Each of the two lifting posts on a welding positioner needs a top to which its cap can be bolted. We build 120 machines, so 240 pieces a year.

The post is hollow section, 100 × 250 mm outside with 6 mm walls and 12 mm outer corners; the piece is welded on its end. Measured from the post's centre, the cap's four M10 screws stand on a 54 × 206 mm rectangle. They pass 12 mm of cap and reach 13 mm below it. A lifting screw of 30 mm diameter is lowered through the middle and then turns there.

The cap carries that screw's load, 7.5 kN downward. A crane may also lift the machine by the cap, about 5 kN upward. During assembly a close-fitting carriage is lowered over the post from above, so nothing may stand outside the post's outline.

The outline is given by the carriage: 100 × 250 mm with 12 mm corners, flush with the post. That makes it a flat plate, laser-cut from S235. A square edge leaves the weld no room: a bead on the flush seam stands a millimetre or two outside the outline, and if it is ground off, only what has burnt into the seam still holds. So the plate's lower edge has a bevel of 4 mm at 45° all round, which the weld fills before it is ground flush. The plate still stands on the inner 2 mm of the post's 6 mm wall.

It is 12 mm thick, which gives the M10 screws 12 mm of thread. If this plate alone carried the 7.5 kN across the 88 mm between the long walls, with 100 mm of its length working less a 44 mm hole, the stress would be 7,500 × 88 / 4 / 1,344 = 123 MPa, about half of yield.

The middle hole is 44 mm, which leaves 7 mm round the lifting screw as it is lowered in. The four M10 threads go right through. They are tapped after welding, so that heat and spatter do not spoil them, and they lie 11 mm or more inside the post's walls, clear of the weld.

The part in OpenSCAD (millimetres):

```openscad
// Post head.

$fn = 96;

SIDES = [-1, 1];  // left, right
TUBE_R = 12;
POST_W = 100;
POST_D = 250;
POST_CAP_T = 12;
POST_CAP_SCREWS = [54, 206];
LIFT_HOLE = 40;
WELD_BEVEL = 4;
eps = 0.01;

module grid(wide, long) {
    for (a = SIDES, b = SIDES)
        translate([a * wide / 2, b * long / 2, 0])
            children();
}

module plate() {
    hull()
        grid(POST_W - 2 * TUBE_R, POST_D - 2 * TUBE_R) {
            // the weld to the post fills it, and is ground flush
            cylinder(h = WELD_BEVEL, r1 = TUBE_R - WELD_BEVEL, r2 = TUBE_R);
            translate([0, 0, WELD_BEVEL])
                cylinder(h = POST_CAP_T - WELD_BEVEL, r = TUBE_R);
        }
}

module head() {
    difference() {
        plate();
        translate([0, 0, -eps])
            cylinder(h = POST_CAP_T + 2 * eps, r = LIFT_HOLE / 2 + 2);
        grid(POST_CAP_SCREWS[0], POST_CAP_SCREWS[1])
            translate([0, 0, -eps])
                cylinder(h = POST_CAP_T + 2 * eps, d = 10);  // M10
    }
}

head();
```
